Four wires run through the middle of a robot joint. This tube shields them from the motor shaft and carries the output angle to an encoder at the rear.

Datum: the end face of the hub that holds the tube, z toward the rear.
- Hub: 15.00 mm bore, 20 mm outside. A rubber grommet fills its bore beyond z = −10. The joint must not slip or need a key.
- The motor shaft turns round the tube at up to 3,100 rpm, with a 19 mm bore.
- A 15 × 21 × 4 bearing steadies the far end, its front face at z = 134.65.
- The encoder's hub, 15 mm bore, follows from z = 138.65 to 160.5 and is locked by two M3 set screws at z = 158.25. It must run true and come off again.
- The next grommet starts at z = 168.1.
- Wires need a 12 mm bore without sharp edges.
- Torque: bearing drag only.
- 2,000 a year.

Load is slight; what counts is that both ends run true to each other. I take drawn 304 tube, 16 mm outside with a 1.5 mm wall, and turn and grind only the ends. It needs no coating, and the 13 mm bore stays as drawn. In the 19 mm shaft bore it has 1.5 mm of air all round.

The front end is ground to 15.03 mm and pressed 9.5 mm into the hub, 0.03 mm tight, until its shoulder meets the hub's face. That stops 0.5 mm short of the grommet.

The rear end is 14.99 mm, a close sliding fit for bearing and encoder, so that both can be drawn off. On a plain seat that could fail: the set screws raise burrs, and there is only 0.01 mm of play. So they bear in a groove, 0.2 mm deep to keep the burrs below the seat, centred on z = 158.25 and 3 mm wide. That is wider than their 2 mm points, yet narrower than the 4 mm bearing, which has to slide across it without dropping in. They hold only the encoder, so they are tightened lightly, with threadlocker, to spare the thin wall. Its shoulder at z = 134.65 meets the bearing. The seat runs on to the tube's end at 166.5, past the encoder and 1.6 mm short of the second grommet. The overall length is 176 mm.

Both ends keep a 1 mm wall, 0.8 mm in that groove, and their bores are chamfered 0.3 mm for the wires.

The model, in CadQuery:

```python
"""Shoulder wire tube. The solid's z = 0 is its front end, 9.5 mm inside the hub of the disc that holds it: z = -9.5 from the brief's datum."""

import math
import cadquery as cq

SHOULDER_OFFSET = 197  # J1 to the upper arm
CLOSE = 0.01  # off a pilot or seat that centres the wave generator or an encoder: h5 in H6, gauged
TIGHT = 0.03  # onto the wire tube, where it is pressed into its disc
BOARD = 1.6

# Thin ball bearing 6702 ZZ, 15 x 21 x 4: carries the wire tube's far end, in the shaft
tube_end = 15
tube_bearing_width = 4

tube = 16
set_screw = 3
hub_top = 31  # of the output encoder's hub, over the carrier
carrier_thick = 8
spacer_length = 40
disc_hub_length = tube // 2 + 3
boss = set_screw + 1.5  # the part of an encoder's hub that takes its set screws

BEARING_PROUD = 0.15
TUBE_WALL, TUBE_MOUTH = 1.5, 0.3
SCREW_GROOVE = 0.2  # deep, under the output encoder's set screws: their burrs stay below the seat
GROMMET_SHANK = 3
DISC_THICK, DISC_SUNK = 2, 4.5
RING_WIDTH = 2.5
HUB_NOSE = 2
track = HUB_NOSE + boss  # the motor encoder's, over the rear bearing

# z runs along the axis toward the cap; the origin is where the two axes cross.
SHOULDER_MOUNT = 84
face = SHOULDER_OFFSET - SHOULDER_MOUNT  # to the output flange's face
deck = 24  # seat of the rear carrier
carrier = deck + carrier_thick
retainer = carrier + BEARING_PROUD
shaft_end = retainer + track + RING_WIDTH
tube_bearing = shaft_end - tube_bearing_width
board = carrier + spacer_length
disc = DISC_SUNK - face
tube_start = disc - DISC_THICK + GROMMET_SHANK + 0.5
tube_length = math.floor(board + BOARD - GROMMET_SHANK - 1 - tube_start)

# Both ends are stepped: one shoulder stops on the disc, the other carries the bearing and the output encoder.
front, rear = disc + disc_hub_length - tube_start, tube_bearing - tube_start
r, bore, pressed, seat = tube / 2, tube / 2 - TUBE_WALL, (tube_end + TIGHT) / 2, (tube_end - CLOSE) / 2
screws, half = carrier + hub_top - boss / 2 - tube_start, set_screw / 2
groove = [
    (seat, screws - half),
    (seat - SCREW_GROOVE, screws - half),
    (seat - SCREW_GROOVE, screws + half),
    (seat, screws + half),
]
profile = [
    (bore, 0),
    (pressed, 0),
    (pressed, front),
    (r, front),
    (r, rear),
    (seat, rear),
    *groove,
    (seat, tube_length),
    (bore, tube_length),
]

result = (
    cq.Workplane("XZ")
    .polyline(profile)
    .close()
    .revolve(360, (0, 0), (0, 1))
    .faces("<Z or >Z")
    .edges()
    .chamfer(TUBE_MOUTH)
)
```
